- Makes the jet of a hand-pumped sprayer. Datum: its rear face; the axis is the jet.
- Fitting behind: M12 × 1 male thread, 13 mm long, with a 10 × 1.5 mm O-ring on a 10.5 mm neck at its shoulder.
- The 18 mm eye of a thin spring blade is clamped between the two. The blade runs forward beside this part, at least 10 mm off the axis, to 59 mm ahead. Pressed by the thumb, it comes to rest on this part's tip, and its end stands in the jet.
- Water: 7.7 L/min on average, filtered to 0.4 mm.
- Throw: 7 m or more, held level at 1.5 m. The pump's force rises with the pressure, so no more than about 2 bar is wanted.
- Up to 6 bar if blocked; dropped on hard ground.
- 2,000 a year.

Throw and pressure together settle the bore. Through 3 mm, 7.7 L/min leaves at 18 m/s, which takes 1.7 bar and carries 10 m before air drag. A 4 mm bore would give only 10 m/s and less than 6 m.

The jet bore runs straight for 5 mm. Behind it a 6 mm passage brings the water up slowly, and drill points make the steps between the bores, so standard drills do the work.

Outside, the nozzle is 16.5 mm across at the rear, nearly covering the blade's eye, and tapers to 9.5 mm at the tip. It is 41 mm long, so the bent blade still reaches past the tip into the jet.

The rear is tapped M12 × 1 behind a 12.8 mm seal bore with a lead-in. There the O-ring has 1.15 mm of room and is squeezed by about a quarter. Brass bar turns cleanly and does not rust in the jet.

The model, in OpenSCAD:

```openscad
// Nozzle.

$fn = 96;

NIPPLE_THREAD = [12, 1];
NIPPLE_STUB = 13;
SEAL_BORE = 12.8;
SEAL_DEPTH = 2.5;
NOZZLE_D = 16.5;
NOZZLE_TIP = 9.5;
NOZZLE_L = 41;
NOZZLE_SOCKET = 17;
NOZZLE_BORE = 6;
JET_D = 3;
JET_L = 5;
DRILL_POINT = 0.5 / tan(59);  // length of a drill's point for each mm of diameter

// A piece turned about z from its half section, given as [diameter, z].
module turned(outline) {
    rotate_extrude()
        polygon([for (p = outline) [p[0] / 2, p[1]]]);
}

// The bore for an O-ring, with its lead-in, as [diameter, z] from the bottom of the bore to its mouth.
function seal_bore(d, depth) = [[d, depth], [d, 0.6], [d + 0.7, 0]];

function nozzle_outline() = [
    [NOZZLE_D, 0],
    [NOZZLE_D, 6],
    [NOZZLE_TIP, NOZZLE_L - 0.8],
    [NOZZLE_TIP - 1.6, NOZZLE_L]
];

d = NIPPLE_THREAD[0];
core = NIPPLE_THREAD[0] - NIPPLE_THREAD[1];
jet = NOZZLE_L - JET_L;

turned(concat(
    seal_bore(SEAL_BORE, SEAL_DEPTH),
    nozzle_outline(),
    [
        [JET_D, NOZZLE_L],
        [JET_D, jet],
        [NOZZLE_BORE, jet - (NOZZLE_BORE - JET_D) * DRILL_POINT],
        [NOZZLE_BORE, NOZZLE_SOCKET + (core - NOZZLE_BORE) * DRILL_POINT],
        [core, NOZZLE_SOCKET],
        [core, NIPPLE_STUB + 2],
        [d, NIPPLE_STUB + 2],
        [d, SEAL_DEPTH]
    ]
));
```
